Two aerials must stand clear at a racing craft's tail. Each is a 1 mm cable inside a soft plastic tube, 3 mm outside, 2 mm bore, 57 mm long, pushed in by hand and replaceable.

Datum: midway between two M3 screws on the deck's top, 31 mm apart across the craft; y aft, z up, in mm. The same screws hold the posts below. The cables come up through the deck at (±4.4, -2.5). The deck is 41 wide and ends at y = 4.5.

Propellers of 63.5 radius turn about axes at (±90, 7.6), more than 10 mm above the deck. The tubes should spread apart but stay outside the discs. Some pilots want the tubes straight out sideways instead.

Others fit an SMA jack: 6.5 mm hole, flange 8 across flats on the inside, pointing aft and up from the middle. The deck is notched for its body. 1,000 a year.

Slanted sockets, curved cable ways and a jack pocket in one small block would need many set-ups to machine, so it is printed solid in PA12 and dyed.

The rear sockets splay by 24 degrees, which keeps the tubes about 9 mm outside the propeller discs. A second pair points sideways. These tubes pass beneath the propeller discs, with their tops 5 mm above the deck, and a blade could catch an aerial that ran loose along the outside of its tube. To bring it inside, a 2 mm hole through the floor of each side socket breaks into the rear socket after 1.7 mm. With no tube in the rear socket, the cable turns from its way through this hole into the side tube, by 66 degrees at a radius of about 5 mm. A thread is laid round this turn first, with a hook through the rear socket's open mouth, and draws the cable after it. The hole costs the rear socket about 4 of the 36 mm² that grip a tube there. PA12 is rigid, so the soft tube has to give: the sockets are drilled after printing to 2.85 mm, since a printed bore is too rough for a 0.15 mm squeeze. They grip over 4 mm, then open as a lead-in: to 3.8 mm at the rear, but only to about 3.2 mm at the sides, where the block ends 0.4 mm beyond the grip. Ahead of each rear socket a way with a curved roof turns the cable from the deck into the tube.

The back slopes by 22 degrees and hangs down behind the deck's end as a tab round the jack's hole. A 9.5 mm pocket inside takes the flange and leaves a 2.2 mm wall to clamp. The screw heads sit in 6.5 mm bores on a 2.3 mm floor.

The part in build123d (millimetres):

```python
"""Antenna holder. Set out upright from the middle between its screws on the deck, with y aft and z up.

The last step lays its flat back on z = 0, with the middle of the SMA hole at the origin.
"""

from math import cos, radians, sin, tan
from build123d import *

BODY_X = 18.5  # half width over the posts below the deck
POST_T = 6  # thickness of those posts, across the craft
POST_X = BODY_X - POST_T / 2
M3_CLEAR = 3.2
PLAY = 0.1
PLATE_X = 20.5
HOLDER_FRONT_Y, HOLDER_FRONT_H, HOLDER_H = -4.5, 4, 6.2
HOLDER_SKIRT = [(15.4, 1.5, 2), (16.6, 3.6, 0), (22, 3.6, 0), (22, 16, 0)]  # on the back, from the SMA hole
HOLDER_PLAN = [(0, -4, 0), (PLATE_X - 0.3, -4.6, 3.5), (PLATE_X - 0.3, 2.6, 3), (15.8, 5.4, 2), (15.8, 18, 0)]
HOLDER_LEAN, HOLDER_SEAT, HOLDER_BORE_D = 22, 2.3, 6.5
SMA_AT, SMA_D, SMA_TAB_D, SMA_TAB_T = (11.8, -1.5), 6.5, 14.6, 5.2  # SMA bulkhead
SMA_POCKET_D, SMA_WALL = 9.5, 2.2  # takes the jack's flange, 8 across flats, from inside
RIB_PITCH, RIB_GROOVE_D = 9.5, 3
TUBE_D = 3
TUBE_BORE = 2
TUBE_SPLAY = 24
SOCKET_AT, SOCKET_D = (7.5, 4.5, 3.2), TUBE_D - 0.15  # floor of the rear sockets; all four are drilled, and the tube gives as it is pushed in
SIDE_SOCKET_AT = (11.4, 6, 3.5)
SOCKET_GRIP, SOCKET_MOUTH_D = 4, 3.8  # beyond its grip each socket opens as a lead-in
AERIAL_WAY = [(-3.7, -2.5, 0), (0.7, -2.5, 0), (0.7, -8, 3.5), (-3.7, -8, 0)]  # up and along from a rear socket's floor
AERIAL_WAY_W = TUBE_BORE + 0.2
SIDE_WAY_L = 3  # from a side socket's floor into the rear socket, short of its far wall
SIDES = (1, -1)
UP = (Align.CENTER, Align.CENTER, Align.MIN)
DOWN = (Align.CENTER, Align.CENTER, Align.MAX)


def outline(corners):
    """A face within straight sides and rounded corners."""
    with BuildSketch() as sketch:
        with BuildLine():
            FilletPolyline([c[:2] for c in corners], radius=[c[2] for c in corners], close=True)
        make_face()
    return sketch.sketch


def both_sides(half):
    return half + [(-x, y, r) for x, y, r in reversed(half) if x]


def pair(x, y):
    return [(x, y), (-x, y)]


def socket_plane(side):
    """Floor of a rear antenna socket, with z along the tube."""
    x, y, z = SOCKET_AT
    return Plane((side * x, y, z), z_dir=(side * sin(radians(TUBE_SPLAY)), cos(radians(TUBE_SPLAY)), 0), x_dir=(0, 0, 1))


def side_socket_plane(side):
    return Plane((side * SIDE_SOCKET_AT[0], *SIDE_SOCKET_AT[1:]), z_dir=(side, 0, 0))


HOLDER_BACK = Plane((0, *SMA_AT), x_dir=(1, 0, 0), z_dir=(0, -cos(radians(HOLDER_LEAN)), -sin(radians(HOLDER_LEAN))))


def tube_socket():
    """The room of an antenna tube's socket, from its floor at z = 0."""
    grip, mouth = SOCKET_D / 2, SOCKET_MOUTH_D / 2
    with BuildPart() as room:
        with BuildSketch(Plane.XZ):
            Polygon((0, 0), (grip, 0), (grip, SOCKET_GRIP), (mouth, SOCKET_GRIP + 1), (mouth, 12), (0, 12), align=None)
        revolve(axis=Axis.Z)
    return room.part


def aerial_way():
    """The room in which an aerial comes up from the deck; its curved roof turns the wire into the socket."""
    with BuildPart() as room:
        with BuildSketch(Plane.XZ):
            add(outline(AERIAL_WAY))
        extrude(amount=AERIAL_WAY_W / 2, both=True)
    return room.part


def back(z, depth=0):
    return SMA_AT[0] - (z - SMA_AT[1]) * tan(radians(HOLDER_LEAN)) - depth / cos(radians(HOLDER_LEAN)), z

with BuildPart() as upright:
    with BuildSketch(Plane.YZ):
        add(outline([(HOLDER_FRONT_Y, 0, 0), (*back(0, SMA_TAB_T), 0), (*back(-12, SMA_TAB_T), 0), (*back(-12), 0), (*back(HOLDER_H), 2),
                     (4.5, HOLDER_H, 6), (HOLDER_FRONT_Y, HOLDER_FRONT_H, 1.5)]))
    extrude(amount=PLATE_X, both=True)
    extrude(outline(both_sides(HOLDER_PLAN)), 15, both=True, mode=Mode.INTERSECT)
    with BuildSketch(HOLDER_BACK) as skirt:
        add(outline(both_sides(HOLDER_SKIRT)))
        Circle(SMA_TAB_D / 2)
        fillet(skirt.vertices().filter_by(lambda v: abs(v.X) < 9 and abs(v.Y - HOLDER_SKIRT[0][1]) < PLAY), 2)
        Circle(SMA_D / 2, mode=Mode.SUBTRACT)
    extrude(amount=20, both=True, mode=Mode.INTERSECT)
    with Locations(HOLDER_BACK.offset(SMA_WALL)):
        Cylinder(SMA_POCKET_D / 2, 2 * SMA_TAB_T, align=UP, mode=Mode.SUBTRACT)
    with Locations([(x, y, HOLDER_SEAT) for x, y in pair(POST_X, 0)]):
        Cylinder(HOLDER_BORE_D / 2, 10, align=UP, mode=Mode.SUBTRACT)
        Cylinder(M3_CLEAR / 2 + PLAY, 10, mode=Mode.SUBTRACT)
    with Locations([Location((k * RIB_PITCH, 0, 6.3), (-75.7, 0, 0)) for k in (-1, 0, 1)]):
        Cylinder(RIB_GROOVE_D / 2, 14, mode=Mode.SUBTRACT)
    for side in SIDES:
        with Locations(socket_plane(side), side_socket_plane(side)):
            add(tube_socket(), mode=Mode.SUBTRACT)
        with Locations(socket_plane(side)):
            Cylinder(TUBE_BORE / 2, 5, align=DOWN, mode=Mode.SUBTRACT)
            add(aerial_way(), mode=Mode.SUBTRACT)
        with Locations(side_socket_plane(side)):  # lets the aerial turn from the rear socket into a side tube
            Cylinder(TUBE_BORE / 2, SIDE_WAY_L, align=DOWN, mode=Mode.SUBTRACT)
with BuildPart() as holder:
    add(HOLDER_BACK.to_local_coords(upright.part))

result = holder.part
```
